We need the arm that joins a shopping trolley's push bar to its wire basket, one on each side, 100,000 a year. Take the bar's axis as datum. The bar is a 20 mm steel tube that crosses the arm squarely, near enough.

The arm is welded to the outside of these basket wires, whose outer faces lie in one plane:
- two rim wires on each other, 7 and 6 mm, the upper one 49 mm below the datum; the upper one starts 77 mm forward, the lower one 108
- a 6 mm belt 93 mm below, starting 95 mm forward
- a 6 mm belt 308 mm below at 311 mm forward

The basket's 8 mm rear frame stands outside that plane. Its side slopes from 103 forward and 30 down to 207 forward and 344 down, so keep clear of it.

The worst load is a tug of 485 N straight back at the bar. Shoppers handle this area, and it stands in the rain.

The tug acts 49 mm above the rim, so it tips the arm with 485 × 49 = 24 Nm. A single strand welded at the rim would take all of that in bending. I therefore bend one 7 mm S355 rod into two strands.

The rod loops round the bar at 13.8 mm centre radius, which leaves 0.3 mm round the tube. The short strand drops behind the rear frame, across the upper rim wire and the upper belt. The other runs on past the frame and down at 57° as a brace to the lower belt. The frame's side passes between them. At the rim the strands are about 80 mm apart, so a pair of forces of some 300 N there could balance the moment. But the strands meet only at the bar, and the rod has to bend to pass such a pair on. Taken as a frame held fast at the rim, it carries only some 80 N, or 6 Nm, that way. The other 18 Nm stays as bending at the rim, about 8 in the short strand and 10 in the brace. In a 7 mm rod, 10 Nm is some 300 MPa, against 355 at yield. Bending in the rod between bar and welds is still to be tested.

The brace ends in a hook that doubles back over the lower belt. The bends there are 10.5 mm, one and a half rod diameters. The ends are chamfered, and the arm is zinc plated after welding.

The part in OpenSCAD (millimetres):

```openscad
// Handle arm. The origin is the bar's axis; x runs forward and 11 degrees down, and y up, square to it.

$fn = 96;

END_CHAMFER = 0.5;
BAR_TILT = 11;
ARM_D = 7;
ARM_LOOP_R = 13.8;
ARM_R = 18;
ARM_HOOK_R = 10.5;
// straights from the bar, then down and toward the rear frame
ARM_UPPER = 138;
ARM_LOWER = 80;
ARM_DROP = 88;
ARM_TOE = 22;
ARM_DROP_ANGLE = 71;
ARM_TOE_ANGLE = 15;
BRACE = 352;
BRACE_ANGLE = 57;
BRACE_HOOK = 33;
SIDES = [-1, 1];
eps = 0.01;

function polar(length, angle) = length * [cos(angle), sin(angle)];

// Signed turn at corner i, and the distance from the corner to its arc's ends.
function bend(corners, i) =
    let (before = corners[i][0] - corners[i - 1][0], after = corners[i + 1][0] - corners[i][0])
    atan2(cross(before, after), before * after);

function reach(corners, i) =
    i == 0 || i == len(corners) - 1 ? 0 : corners[i][1] * tan(abs(bend(corners, i)) / 2);

// Round bar along x, with a chamfer of its own at each end.
module rod(d, length, chamfer_start, chamfer_end) {
    rotate([0, 90, 0])
        hull() {
            cylinder(d = d - 2 * END_CHAMFER, h = length);
            translate([0, 0, chamfer_start])
                cylinder(d = d, h = length - chamfer_start - chamfer_end);
        }
}

// Straights and tangent arcs through corners [point, radius].
module trace(corners, d) {
    last = len(corners) - 1;

    for (i = [0 : last - 1]) {
        p = corners[i][0];
        along = corners[i + 1][0] - p;
        first_end = i == 0;
        last_end = i == last - 1;
        a = reach(corners, i) - (first_end ? 0 : eps);
        b = norm(along) - reach(corners, i + 1) + (last_end ? 0 : eps);
        translate(p)
            rotate(atan2(along.y, along.x))
                translate([a, 0])
                    rod(d, b - a, first_end ? END_CHAMFER : 0, last_end ? END_CHAMFER : 0);
    }

    for (i = [1 : last - 1]) {
        p = corners[i][0];
        r = corners[i][1];
        before = p - corners[i - 1][0];
        turn = bend(corners, i);
        side = sign(turn);
        translate(p)
            rotate(atan2(before.y, before.x))
                translate([-reach(corners, i), side * r])
                    rotate(-90 * side)
                        rotate_extrude(angle = turn)
                            translate([r, 0])
                                circle(d = d);
    }
}

// From the free toe behind the rear frame, round the bar, and down the brace to its hook on the lower belt.
function arm_corners() =
    let (
        knee = [ARM_LOWER, -ARM_LOOP_R],
        elbow = [ARM_UPPER, ARM_LOOP_R],
        heel = knee + polar(ARM_DROP, BAR_TILT - ARM_DROP_ANGLE),
        foot = elbow + polar(BRACE, BAR_TILT - BRACE_ANGLE),
        turn = foot + polar(2 * ARM_HOOK_R, BAR_TILT - BRACE_ANGLE - 90)
    )
    [
        [heel + polar(ARM_TOE, BAR_TILT - ARM_TOE_ANGLE), 0],
        [heel, ARM_HOOK_R],
        [knee, ARM_R],
        for (s = SIDES) [[-ARM_LOOP_R, s * ARM_LOOP_R], ARM_LOOP_R],
        [elbow, ARM_R],
        [foot, ARM_HOOK_R],
        [turn, ARM_HOOK_R],
        [turn - polar(BRACE_HOOK, BAR_TILT - BRACE_ANGLE), 0]
    ];

trace(arm_corners(), ARM_D);
```
